Where a drone's arm leaves the body, a cover closes the opening in the shoulder and hides the joint. This one serves the front right and rear left arms. Measure x outward along the arm's axis from the middle of the motor square, where the arms' axes cross, y toward the nearer end of the body, and z up from the axis.

Requirements:
- It lies in a recess of the body shell, with its floor at z = 22, flush with the shoulder's top at z = 25.
- The shoulder's edge runs aslant under the cover, from (99, -27) to (136, 26). Beyond it the cover rests on a bracket whose top is at z = 18.
- A deck tongue, 1.5 mm thick, lies on z = 18 under it, out to x = 123.5 and 19 mm to each side. Its corner at (123.5, -19) is rounded by 3 mm. Two M3 button heads stand on it at (119, -14.5) and (119, 17.5), up to z = 21.2.
- It covers the arm's sleeve, which ends at x = 196 and reaches z = 15.5.
- M3 threads wait below at (88.5, -18), (89, 7) and (126, 27); heads must lie flush.
- Handling loads only; as light as is practical.
- 50 a year.

The cover carries nothing but itself, so weight and fit decide. Sintered PA12 gives a thin hollow plate with a stepped underside and needs no tool.

The plate runs from x = 83 to 199, just past the end of the sleeve. Over the shoulder its rim is 3 mm thick and fills the recess. Beyond the shoulder the rim reaches down to the bracket at z = 18. From x = 130 the top slopes down by 5 mm to the tip, where little height is needed.

Inside the 2 mm rim I hollow it to a skin of 1.6 mm as far as x = 176, which also leaves room over the deck's tongue and its screw heads. The tongue's rounded corner sets the rim's thickness: 2 mm leaves 0.7 mm of play there. A rim of 2.6 mm would leave only 0.13 mm, and sintering can be 0.3 mm out, so it could catch on the tongue and not go down. The thin tip stays solid. Pads of 10 mm stay solid under the three countersunk screws, so that the heads don't pull through the skin. The screw at (126, 27) sets the start of the slope: its head reaches x = 129.4, and a slope from x = 125 would leave it up to 0.3 mm proud on the outer side. From x = 130 the slope clears it, and all three heads lie flush. A low rib along the middle, from x = 95 to 190, stiffens the skin. It runs through a round button on top.

The part in build123d (millimetres):

```python
"""Root plate A."""

import math
from build123d import *

FRONT_SPLAY, REAR_SPLAY = 30, 24
ARMS = {1: (45, 1, FRONT_SPLAY, 135, 1), 2: (-45, -1, REAR_SPLAY, 43.5, -1),
        3: (225, 1, REAR_SPLAY, 112.5, 1), 4: (135, -1, FRONT_SPLAY, 58.5, -1)}
SEAM = 0.4
WING_TOP = 25
WING_CORNERS = ((60, 19, 20), (89.5, 51, 3), (78, 115, 3), (34, 163, 3))
TOP_DECK_Z = 18
ROOT = ((83, -24, 6), (199, -17, 16), (199, 12, 16), (126, 33, 8), (83, 15, 10))
ROOT_SCREWS = ((88.5, -18), (89, 7), (126, 27))
PLATE_T, PLATE_KNEE, PLATE_DROP = 3, 130, 5
PLATE_SKIN, PLATE_RIM, PLATE_PAD_D = 1.6, 2, 10
RIB_TAIL, RIB_FROM, RIB_TO, RIB_H, BUTTON_D = 95, 108.5, 190, 3, 9
SOCKET_TO = 180
M3_CLEAR = 3.4
M3_CSK = 6.72
UP = (Align.CENTER, Align.CENTER, Align.MIN)


def bend(before, corner, after, radius):
    """Where an arc of that radius leaves and rejoins the two sides of a corner, and its middle."""
    back, on = (before - corner).normalized(), (after - corner).normalized()
    half = math.radians(back.get_angle(on)) / 2
    reach = radius / math.tan(half)
    return corner + back * reach, corner + (back + on).normalized() * (radius / math.sin(half) - radius), corner + on * reach


def outline(corners, z=0):
    """A face through corners (x, y, radius), anticlockwise, at height z."""
    points = [Vector(x, y, z) for x, y, _ in corners]
    turns = [bend(points[k - 1], p, points[(k + 1) % len(points)], corners[k][2]) if corners[k][2] else (p, p, p) for k, p in enumerate(points)]
    edges = []
    for turn, following, corner in zip(turns, turns[1:] + turns[:1], corners):
        if corner[2]:
            edges.append(Edge.make_three_point_arc(*turn))
        edges.append(Edge.make_line(turn[2], following[0]))
    return Face(Wire(edges))


def inset(corners, by):
    """The same corners with every side moved inward."""
    moved = []
    for (ax, ay, _), (x, y, r), (bx, by_, _) in zip(corners[-1:] + corners[:-1], corners, corners[1:] + corners[:1]):
        into, out = Vector(x - ax, y - ay).normalized(), Vector(bx - x, by_ - y).normalized()
        shift = Vector(-into.Y - out.Y, into.X + out.X) * (by / (1 + into.dot(out)))
        moved.append((x + shift.X, y + shift.Y, r and max(r - math.copysign(1, into.cross(out).Z) * by, 0.5)))
    return moved


def both_sides(right):
    return [*right, *((-x, y, r) for x, y, r in right[::-1])]


def both_ends(front):
    return [*((x, -y, r) for x, y, r in front[::-1]), *front]


def turned(x, y, angle):
    c, s = math.cos(math.radians(angle)), math.sin(math.radians(angle))
    return x * c - y * s, x * s + y * c


def off_arm(corners):
    return [(*turned(x, y, -ARMS[1][0]), r) for x, y, r in corners]


def at_height(places, z):
    return [(x, y, z) for x, y in places]


WING = both_sides(both_ends(WING_CORNERS))


def prism(corners, z0, z1):
    return Solid.extrude(outline(corners, z0), (0, 0, z1 - z0))


hand = 1

tip = ROOT[1][0]
top = lambda x: WING_TOP - PLATE_DROP * (x - PLATE_KNEE) / (tip - PLATE_KNEE)
with BuildPart() as plate:
    extrude(outline(ROOT, TOP_DECK_Z), WING_TOP - TOP_DECK_Z, dir=(0, 0, 1))
    with BuildSketch(Plane.XZ):
        Polygon((PLATE_KNEE, WING_TOP), (tip + 2, top(tip + 2)), (tip + 2, WING_TOP + 1), (PLATE_KNEE, WING_TOP + 1), align=None)
    extrude(amount=40, both=True, mode=Mode.SUBTRACT)
    chamfer([e for e in plate.edges() if e.bounding_box().min.Z > TOP_DECK_Z + 1 and abs(e.center().X - PLATE_KNEE) > 0.01], 0.6)
    add(prism(off_arm(inset(WING, -SEAM)), TOP_DECK_Z - 1, WING_TOP - PLATE_T), mode=Mode.SUBTRACT)
    # Hollow below, but for its rim and the pads of its screws
    with BuildSketch(Plane.XY.offset(TOP_DECK_Z)):
        add(outline(inset(ROOT, PLATE_RIM)))
        with Locations(*ROOT_SCREWS):
            Circle(PLATE_PAD_D / 2, mode=Mode.SUBTRACT)
    room = extrude(amount=WING_TOP - TOP_DECK_Z, mode=Mode.PRIVATE)
    with BuildSketch(Plane.XZ):
        Polygon((0, TOP_DECK_Z), (SOCKET_TO - 4, TOP_DECK_Z), (SOCKET_TO - 4, top(SOCKET_TO - 4) - PLATE_SKIN),
                (PLATE_KNEE, WING_TOP - PLATE_SKIN), (0, WING_TOP - PLATE_SKIN), align=None)
    add(room & extrude(amount=40, both=True, mode=Mode.PRIVATE), mode=Mode.SUBTRACT)
    for x, foot, crest in ((RIB_TAIL, 1, WING_TOP + 0.1), (RIB_FROM, 3.2, WING_TOP + RIB_H - 1), (PLATE_KNEE, 3.2, WING_TOP + RIB_H - 0.5), (RIB_TO, 1, top(RIB_TO) + 0.1)):
        with BuildSketch(Plane.YZ.offset(x)):
            Polygon((-foot, min(top(x), WING_TOP) - 1), (foot, min(top(x), WING_TOP) - 1), (0.5, crest), (-0.5, crest), align=None)
    loft(ruled=True)
    with Locations((RIB_FROM, 0, WING_TOP - 0.5)):
        Cone(BUTTON_D / 2 + 0.5, BUTTON_D / 2 - 0.5, RIB_H, align=UP)
    with Locations(at_height(ROOT_SCREWS, WING_TOP)):
        CounterSinkHole(M3_CLEAR / 2, M3_CSK / 2, counter_sink_angle=90)

result = plate.part if hand > 0 else mirror(plate.part, Plane.XZ)
```
